When a wafer scriber's index plate has been turned by 90°, a sprung taper plunger drops in beside one end of this band and wedges the plate against a fixed stop; at the other position it does the same at the other end. The band lies on the plate's rim, Ø112 mm and 16 mm high, over two M3 threads 62° apart and 5.5 mm above the plate's underside. The plunger points at the pivot, 10 mm above that underside; its taper measures Ø5.96 mm at radius 62 mm and loses 2 mm of diameter in 5.5 mm toward the tip, which stands at radius 58 mm when seated, pulls back 6 mm, and pushes sideways with about 12 N (an estimate, to be tested). Its guide begins at radius 64 mm, and 40 bands are needed yearly.

The stops set the angle, so the band only has to be a good wedge face at each end. It is a quarter ring, shortened at both ends by half the plunger's width. The end faces slope by atan(1 / 5.5) = 10.3°, like the taper, so the plunger bears on a line along its flank and not on a corner.

The band is 5 mm thick, out to radius 61 mm. The plunger's tip stays 2 mm off the plate's rim, so 3 mm of taper engage and it can always go deeper. Pulled back, the tip stands at 64 mm and clears the band by 3 mm.

Between the two positions a released plunger slides over the outside. The screw seats are therefore sunk 3.2 mm, which hides the 3 mm heads.

With 12 N on its ends, anodised aluminium is strong enough. The band is milled from plate, where the sloping ends cost no extra set-up; the screw seats are sunk afterwards.

CAD program (build123d, mm):

```python
"""Index band. A quarter ring about +x; the plunger's taper wedges one end or the other, and so presses the plate on its stop.

The z axis is the pivot's, and z = 0 is the band's underside, 1 mm above the plate's.
BAND_Z and BAND_SCREW_Z count from the bench, where the plate's underside lies at 170."""

import math
from build123d import *

CLEAR = {2: 2.4, 2.5: 2.9, 3: 3.4, 4: 4.5, 5: 5.5, 6: 6.6}
CAP_SINK = {2: 4.3, 2.5: 5, 3: 6, 4: 8, 5: 10, 6: 11}
CHUCK_D = 112
BAND_R = 61
BAND_Z = (171, 184.5)
BAND_SCREW_Z, BAND_SCREWS, BAND_SINK = 175.5, 31, 3.2
PLUNGER_TAPER = 5.5
PLUNGER_D, PLUNGER_CONE = 5.96, 62  # its stem, and where the taper starts
X, Y, Z = Vector(1, 0, 0), Vector(0, 1, 0), Vector(0, 0, 1)
CUT = Mode.SUBTRACT
STANDING = (Align.CENTER, Align.CENTER, Align.MIN)


def at(point, way=Z, along=None):
    """The place at point whose z axis is way."""
    return Location(Plane(origin=point, x_dir=along, z_dir=way))


def radial(angle, radius=1, z=0):
    return Vector(radius * math.cos(math.radians(angle)), radius * math.sin(math.radians(angle)), z)


def about(half, middle=0):
    return middle - half, middle + half


def rod(d, length, way, *starts, mode=Mode.ADD):
    with Locations(*(at(start, way) for start in starts)):
        Cylinder(d / 2, length, align=STANDING, mode=mode)


def drill(d, depth, way, *mouths):
    rod(d, depth, way, *mouths, mode=CUT)


def counterbore(size, sunk, depth, way, *mouths):
    drill(CLEAR[size], depth, way, *mouths)
    drill(CAP_SINK[size], sunk, way, *mouths)


def prism(way, span, corners, mode=Mode.ADD):
    """Extrudes corners (u, v, radius) over span along X (y, z), Y (x, z) or Z (x, y)."""
    plane = Plane.YZ.offset(span[0]) if way == X else Plane.XZ.offset(-span[0]) if way == Y else Plane.XY.offset(span[0])
    with BuildSketch(plane, mode=Mode.PRIVATE) as outline:
        Polygon(*(corner[:2] for corner in corners), align=None)
        for u, v, radius in (corner for corner in corners if len(corner) == 3 and corner[2]):
            fillet(outline.vertices().sort_by_distance((u, v, 0))[0], radius)
    extrude(outline.sketch, amount=span[1] - span[0], dir=way, mode=mode)


def turned(*rows, bore=0, place=Location(), mode=Mode.ADD):
    """Revolves rows of (diameter, z) about the z axis of place."""
    points = [(bore / 2, rows[0][1]), *((d / 2, z) for d, z in rows), (bore / 2, rows[-1][1])]
    with BuildSketch(Plane(place * Plane.XZ.location), mode=Mode.PRIVATE) as section:
        Polygon(*dict.fromkeys(points), align=None)
    revolve(section.sketch, Axis.Z.located(place), mode=mode)


def plunger_cone(radius):
    """The taper's diameter at this radius from the pivot."""
    return PLUNGER_D + 2 * (radius - PLUNGER_CONE) / PLUNGER_TAPER


height = BAND_Z[1] - BAND_Z[0]
end = [tuple(radial(45, r) + radial(-45, plunger_cone(r) / 2))[:2] for r in (50, 70)]
with BuildPart() as band:
    turned((2 * BAND_R, 0), (2 * BAND_R, height), bore=CHUCK_D)
    prism(Z, (0, height), [*end, (100, 0), *((x, -y) for x, y in reversed(end))], Mode.INTERSECT)
    for angle in about(BAND_SCREWS):
        counterbore(3, BAND_SINK, 6, -radial(angle), radial(angle, BAND_R, BAND_SCREW_Z - BAND_Z[0]))

result = band.part
```
